- Bottom of a robot's clip-on water tank: it seals the tank, wets the cloth below and holds the whole unit on the robot.
- Datum: z from the floor, y rearward from the body's centre. Sizes in mm.
- Tank: ABS, open below, rim at z 6, walls 2 thick. Outline: an arc of radius 167 behind a front edge at y 73.7, with an ear on each side reaching forward to y 65. A cross wall at y 123 to 125 bounds the water. Behind it, ribs at x 0 and ±50, 1.2 thick at the rim, run rearward.
- Chassis: catch ledges at z 21, facing up, just outboard of (±120, 92) and just behind (0, 158), each with a slot on its inner side. The tank has a dry well at each.
- Wicks: six, 4 across and 5 long, at y 81, 44 apart. They meter the water, which an air pump drives out of the tank at 0.05 bar.
- Cloth: stuck on below with tape, from z 4 down.
- Full unit 0.3 kg; clipped on and off by hand, often.
- Always wet. 50,000 a year.

The tank is ABS, so the plate is too: like welds to like, and the joint has to hold water for years. It is a flat 2 mm injection moulding between z 4 and z 6. Low tongues stand just inside the tank's front wall and cross wall, and just outboard of its outer ribs, and place the tank for welding. Flat on flat, with no bead to melt, an ultrasonic weld would not surely hold water. So a pointed bead 0.5 mm high and 1 mm wide runs under the middle of the tank's rim, its cross wall and the walls of its wells. The tongues are 1.2 mm high, so they already place the tank while it stands on the unmelted bead.

Each wick is pressed into a 3.9 mm seat over a 1 mm hole. The hole only lets drops through, as the wick sets the flow.

Three hooks rise from the plate through the dry wells, so they pierce no wet wall. Each is 14.8 mm long and 1.7 mm thick, with a 0.8 mm barb. Snapping in strains the root by 1.5 × 1.7 × 0.8 / 14.8² = 0.9 %, which ABS stands many times. The barbs slope on their holding side, at 36° to the pull, so that a pull can free the unit. At 55° they would lock once friction reaches 1 / tan 55° = 0.7, and ABS on ABS has 0.6 to 0.8, so the unit might not come off by hand. At 36° they lock only from 1 / tan 36° = 1.4. Each hook takes 8.8 × 1.7² × 2300 × 0.0093 / (6 × 14.8) = 6 N to bend, so at a friction of 0.7 a pull of 3 × 6 × (0.7 + 0.71) / (1 − 0.7 × 0.71) = 50 N frees all three, and at 0.8 one of 63 N. With no friction at all they still hold 3 × 6 × 0.71 = 13 N, and the full unit weighs 3 N. A window under each barb lets the mould form it without a slide.

The part in build123d (millimetres):

```python
"""Mop plate."""

import math
from build123d import *

SIDES = (1, -1)  # left, right
DRAFT = 1
SHUT_DRAFT = 3
WALL = 3
PLAY = 0.3  # between mouldings
RAMP = 1.4  # rise of a barb's holding side for each mm that it stands out: 36 degrees to the way out
Z_RECESS = 18
TANK_R = 167
TANK_Y = 73.7
TANK_WALL = 2
TANK_BULKHEAD_Y = 123
Z_MOP = 4
TANK_EAR = (130, 65)
TANK_HOOK_X, TANK_HOOK_Y, REAR_HOOK_Y, TANK_HOOK_W, TANK_BARB = 120, 92, 158, 8.8, 0.8
TANK_HOOK_L = Z_RECESS + WALL - Z_MOP - TANK_WALL - RAMP * PLAY / 2
DRIP_HOLES, DRIP_STEP, DRIP_Y, DRIP_D = 6, 44, 81, 1
DRIPS = [((k - (DRIP_HOLES - 1) / 2) * DRIP_STEP, DRIP_Y) for k in range(DRIP_HOLES)]
WICK_D = 4
Z_WICK = 4.9
BEAD_FROM, BEAD_TO, BEAD_H, BEAD_DRAFT = 0.5, 1.5, 0.5, 42  # bead for the ultrasonic weld, placed across the tank's 2 mm walls; its tip is 0.1 wide


def lean(height, draft=DRAFT):
    return abs(height) * math.tan(math.radians(draft))


def sided(points, side):
    return [(side * x, y) for x, y in points][::side]


def outline(corners, radius=0):
    with BuildSketch() as sketch:
        Polygon(*corners, align=None)
        if radius:
            fillet(sketch.vertices(), radius)
    return sketch.face()


def rect(x0, x1, y0, y1, radius=0):
    x0, x1 = sorted((x0, x1))
    return outline([(x0, y0), (x1, y0), (x1, y1), (x0, y1)], radius)


def grown(face, by):
    return Face(face.outer_wire().offset_2d(by, kind=Kind.INTERSECTION)) if by else face


def prism(face, z0, z1, draft=0):
    """The face drawn from z0 to z1; with draft it narrows toward z1, with negative draft it widens."""
    solid = Solid.extrude(Pos(0, 0, z0) * face, (0, 0, z1 - z0))
    if not draft:
        return solid
    walls = [f for f in solid.faces() if abs(f.normal_at().Z) < 0.5]
    return solid.draft(walls, Plane((0, 0, z0), z_dir=(0, 0, z1 - z0)), draft)


def block(x0, x1, y0, y1, z0, z1, draft=0):
    return prism(rect(x0, x1, y0, y1), z0, z1, draft)


def peg(d, z0, z1, at=(0, 0), draft=0):
    """A boss or a hole, d across at z0; with draft it narrows toward z1."""
    base = Plane((*at, z0), x_dir=(1, 0, 0), z_dir=(0, 0, z1 - z0))
    return Solid.make_cone(d / 2, d / 2 - lean(z1 - z0, draft), abs(z1 - z0), base) if draft else Solid.make_cylinder(d / 2, abs(z1 - z0), base)


def lengthwise(face, y0, y1):
    """A front view (x, z) drawn along y."""
    return Solid.extrude(Plane.XZ.offset(-y0) * face, (0, y1 - y0, 0))


def snap_arm(length, width, thick, barb, ramp=0):
    """A tapered arm that rises from z = 0 behind x = 0; its barb points to +x and begins at z = length."""
    tip = length + barb * ramp
    side_view = outline([(-thick - 0.2, 0), (-0.16, 0), (0, length), (barb, tip), (barb, tip + 0.5), (-0.2, tip + 2.6), (0.1 - thick, tip + 2.6)])
    return Solid.extrude(Plane.XZ.offset(-width / 2) * side_view, (0, -width, 0)) & block(-5, 5, -width / 2, width / 2, 0, tip + 3, SHUT_DRAFT)


def snap_window(length, width, through, barb, ramp=0):
    """The room for the steel that forms the barb of a snap arm."""
    reach, half = barb + PLAY, width / 2 + lean(through, SHUT_DRAFT)
    tip = length + reach * ramp
    side_view = outline([(-0.16, -through), (reach + lean(tip + through, SHUT_DRAFT), -through), (reach, tip), (0, length), (-0.16, 0)])
    return lengthwise(side_view, -width, width) & block(-5, 5, -half, half, -through, length + 3, SHUT_DRAFT)


TANK_HOOKS = [Pos(x, y, Z_MOP + TANK_WALL) * Rot(0, 0, turn) for x, y, turn in ((TANK_HOOK_X, TANK_HOOK_Y, 0), (-TANK_HOOK_X, TANK_HOOK_Y, 180), (0, REAR_HOOK_Y, 90))]


def tank_outline(inset=0):
    corner = (math.sqrt(TANK_R ** 2 - (TANK_Y + 2) ** 2), TANK_Y + 2)
    half = [corner, (corner[0], 68), (141, 68), (136, TANK_EAR[1]), TANK_EAR, (TANK_EAR[0], TANK_Y)]
    with BuildSketch() as plan:
        with BuildLine():
            Polyline(*half, *sided(half, -1))
            ThreePointArc((-corner[0], corner[1]), (0, TANK_R), corner)
        make_face()
        fillet(plan.vertices(), 2.4)
    return grown(plan.face(), -inset)


def weld_bead(outside, inside):
    """A pointed ridge that rises from z = 0 between two outlines. It is drawn unmelted."""
    return prism(outside, 0, BEAD_H, BEAD_DRAFT) - prism(inside, 0, BEAD_H, -BEAD_DRAFT)


low = Z_MOP + TANK_WALL
with BuildPart() as plate:
    add(prism(tank_outline(), Z_MOP, low))
    with Locations(*DRIPS):  # seats of the wicks, over the drip holes
        add(peg(WICK_D + 2.6, low, low + 0.8))
        add([peg(WICK_D - 0.1, Z_WICK, low + 1), peg(DRIP_D, Z_MOP, low)], mode=Mode.SUBTRACT)
    with BuildSketch(Plane.XY.offset(low)):  # tongue that locates the tank for welding
        add(rect(-120, 120, TANK_Y + TANK_WALL + 0.15, TANK_Y + TANK_WALL + 1.3))
        add(rect(-107, 107, TANK_BULKHEAD_Y - 1.3, TANK_BULKHEAD_Y - 0.1))
        add([rect(side * 50.8, side * 52, TANK_BULKHEAD_Y + 4, TANK_BULKHEAD_Y + 30) for side in SIDES])
    extrude(amount=1.2)
    add(Pos(0, 0, low) * weld_bead(tank_outline(BEAD_FROM), tank_outline(BEAD_TO)))  # under the tank's rim
    add(block(-111, 111, TANK_BULKHEAD_Y + BEAD_FROM, TANK_BULKHEAD_Y + BEAD_TO, low, low + BEAD_H, BEAD_DRAFT))  # under its cross wall
    well = rect(-3.2, 2.2, -TANK_HOOK_W / 2 - 0.4, TANK_HOOK_W / 2 + 0.4, 0.8)  # the tank's dry well round a hook
    with Locations(*TANK_HOOKS):
        add(weld_bead(grown(well, BEAD_TO), grown(well, BEAD_FROM)))
        add(snap_arm(TANK_HOOK_L, TANK_HOOK_W, 1.7, TANK_BARB, RAMP))
        add(snap_window(TANK_HOOK_L, TANK_HOOK_W, TANK_WALL, TANK_BARB, RAMP), mode=Mode.SUBTRACT)

result = plate.part
```
